A rubber-bodied cable plug is pulled off its bushing by a hot stick hooked into an eye, and the eye needs a skeleton. It is to be made as two identical halves that meet on the eye's mid-plane and are welded together along their flush upper and lower edges, so 100,000 a year. Counting from the cable's axis, the body has solid rubber from 26.5 to 37 mm, about 60 mm across. The eye's rubber reaches 70.5 mm, is 40 high and 10 thick with 8 mm cut corners, and has a window 22 high from 45 to 64 mm; rubber must cover the skeleton except where the mould holds it. Stepped mould pins, 5 mm thick with tips that enter 3.2 mm holes, locate it at 41.5 mm, 14 mm above and below centre. The pair carries 2.2 kN straight outward, and the rubber should bear no more than 2 MPa on average. Cabinets flood.

Each half is an angle: one leg is half the eye's blade, the other a foot buried in the solid rubber. Turned over, the same part makes the second half, so one tool does both. I stamp and bend it from 2.66 mm stainless 304, which stands the floods.

The foot reaches 24 mm from the mid-plane and is 38.4 mm high. Less its cut corners and holes, about 700 mm² faces the pull, so the pair bears 2,200/1,400 = 1.6 MPa. Two 6 mm holes let rubber flow through and key the foot. The inside bend radius is 2.7 mm, about one thickness.

The blade follows the eye's outline 0.8 mm inside the rubber. That leaves 7.4 mm of steel above and below the window. The bar at the window's outer end, which the hook pulls on, works hardest. It is 4.9 mm deep and, across the pair, 5.32 mm thick; as a beam with fixed ends it sees 2,200 × 23.6/8 = 6,490 N mm, or 305 MPa. Annealed 304 may yield at 205 MPa, so the sheet must be ordered temper-rolled, with a yield of at least 310 MPa. In the bend I estimate 240 MPa and count on its cold work, to be tested. Two 3.2 mm holes take the mould's pins.

The part in build123d (millimetres):

```python
"""Eye core. An angle: one leg is half of the eye, the other a foot in the body's solid rubber."""

from build123d import *

EYE_X, EYE_H, EYE_T, EYE_CHAMFER = 70.5, 40, 10, 8
WINDOW_X, WINDOW_R = 53, 11
WINDOW_ROOT, WINDOW_CORNER = 45, 3.2
CORE_X, CORE_T, CORE_BEND, COVER = 28.5, 2.66, 2.7, 0.8  # two angles of 12 gauge, back to back
CORE_FOOT, CORE_CORNER = 24, 3
KEY_Y, KEY_D, KEY_PITCH = 14.5, 6, 16  # the rubber flows through the feet
STEADY_X = 41.5
STEADY_HOLE = 3.2
STEADY_PITCH = 28


def eye_outline(inset):
    """A plate with cut corners and a D-shaped window for the hot stick."""
    with BuildSketch() as eye:
        with Locations((CORE_X, 0)):
            Rectangle(EYE_X - inset - CORE_X, EYE_H - 2 * inset, align=(Align.MIN, Align.CENTER))
        chamfer(eye.vertices().group_by(Axis.X)[-1], EYE_CHAMFER)
        with BuildSketch(mode=Mode.SUBTRACT) as window:
            SlotCenterPoint((WINDOW_ROOT, 0), (WINDOW_X, 0), 2 * (WINDOW_R + inset))
            split(bisect_by=Plane.YZ.offset(WINDOW_ROOT - inset))
            fillet(window.vertices().group_by(Axis.X)[0], WINDOW_CORNER + inset)
    return eye.sketch


def steady_pins(d):
    with BuildPart() as pins, Locations(Plane.XZ), Locations((STEADY_X, 0)), GridLocations(0, STEADY_PITCH, 1, 2):
        Cylinder(d / 2, 2 * EYE_T)
    return pins.part


with BuildPart() as core:
    with BuildSketch() as angle:
        Polygon((CORE_X, 0), (EYE_X, 0), (EYE_X, CORE_T), (CORE_X + CORE_T, CORE_T),
                (CORE_X + CORE_T, CORE_FOOT), (CORE_X, CORE_FOOT), align=None)
        fillet(angle.vertices().sort_by_distance((CORE_X, 0, 0))[0], CORE_BEND + CORE_T)
        fillet(angle.vertices().sort_by_distance((CORE_X + CORE_T, CORE_T, 0))[0], CORE_BEND)
    extrude(amount=EYE_H, both=True)
    with BuildSketch(Plane.XZ):
        add(eye_outline(COVER))
    extrude(amount=-CORE_FOOT, mode=Mode.INTERSECT)
    chamfer(core.edges().filter_by(Axis.X).group_by(Axis.Y)[-1], EYE_CHAMFER)
    for along, toward in ((Axis.X, Axis.Y), (Axis.Y, Axis.X)):
        fillet(core.edges().filter_by(along).group_by(toward)[-1], CORE_CORNER)
    with Locations(Plane.YZ.offset(CORE_X)), Locations((KEY_Y, 0)), GridLocations(0, KEY_PITCH, 1, 2):
        Hole(KEY_D / 2)
    add(steady_pins(STEADY_HOLE), mode=Mode.SUBTRACT)

result = core.part
```
